At a robot's elbow a servo motor sticks out of the housing's side, and this part encloses it against spatter, dust and splashing water. From the housing's flat face the motor's octagonal body, 100 mm across, stands out 149 mm, centred on a 151 mm opening, and its power plug reaches 74 mm forward of the motor's axis, at 37 to 61 mm from the face and up to 29 mm above the axis, with its lead running back into the opening. The encoder plug, 125 to 137 mm from the face, reaches 53 mm forward, and its lead passes 69 mm forward of the axis on its way back to the opening. Five M5 threads, 10 mm deep, lie round the opening on a 172 mm circle at 75°, 105°, 180°, 255° and 285° from forward; 120 covers are needed a year, and nothing else stands near.

A deep closed hood is natural work for a sand casting, here in A356 over a core. It stands 158 mm high with a 6 mm top, which leaves 3 mm over the motor.

The plan is a rounded rectangle, 156 by 144 mm at the foot, set off-centre. It reaches 84 mm forward for the plug, with about 3 mm to spare inside, and only 72 mm to the rear. The sides lean in toward the top for draft, and their wall grows from 4 to 6 mm.

The 184 mm flange is 6 mm thick and faced, so that it can be bedded in liquid gasket. Straight ahead the hood comes within 8 mm of the flange's edge, and at its two front corners within 2 mm. No screw would fit there, and the thread pattern leaves that side free.

CAD program (CadQuery, mm):

```python
"""J3 motor cover. The origin lies on the motor's axis in the housing's face; z points out of the housing's side, x forward and y down."""

from math import cos, radians, sin, tan
import cadquery as cq

DRAFT = 1.5
CLEARANCE = {3: 3.4, 4: 4.5, 5: 5.5, 6: 6.6, 8: 9, 10: 11, 12: 13.5, 16: 18}


def polar(r, angle):
    return r * cos(radians(angle)), r * sin(radians(angle))


COVER_WALL = 4
J3_COVER_PCD, J3_COVER_ANGLES, J3_COVER_FLANGE, J3_COVER_H = 172, (75, 105, 180, 255, 285), 6, 158
J3_COVER_HOLES = [polar(J3_COVER_PCD / 2, a) for a in J3_COVER_ANGLES]


def outline(inset):
    r = 50 - inset
    return cq.Sketch().rect(56 + 2 * r, 44 + 2 * r).vertices().fillet(r)


def j3_hood(wall):
    """The wall grows by half toward the top."""
    top = J3_COVER_H - 1.5 * wall
    return (
        cq.Workplane("XY", origin=(6, 0, 0))
        .placeSketch(
            outline(wall),
            outline(1.5 * wall + top / 40).moved(cq.Location((0, 0, top))),
        )
        .loft()
        .faces(">Z")
        .edges()
        .fillet(14 - wall)
    )


# The flange widens from its top back to the housing's face
flange = (
    cq.Workplane("XY")
    .circle((J3_COVER_PCD + 12) / 2 + J3_COVER_FLANGE * tan(radians(DRAFT)))
    .extrude(J3_COVER_FLANGE, taper=DRAFT)
    .faces(">Z")
    .workplane(origin=(0, 0, J3_COVER_FLANGE))
    .pushPoints(J3_COVER_HOLES)
    .hole(CLEARANCE[5])
)

result = flange.union(j3_hood(0)).cut(j3_hood(COVER_WALL))
```
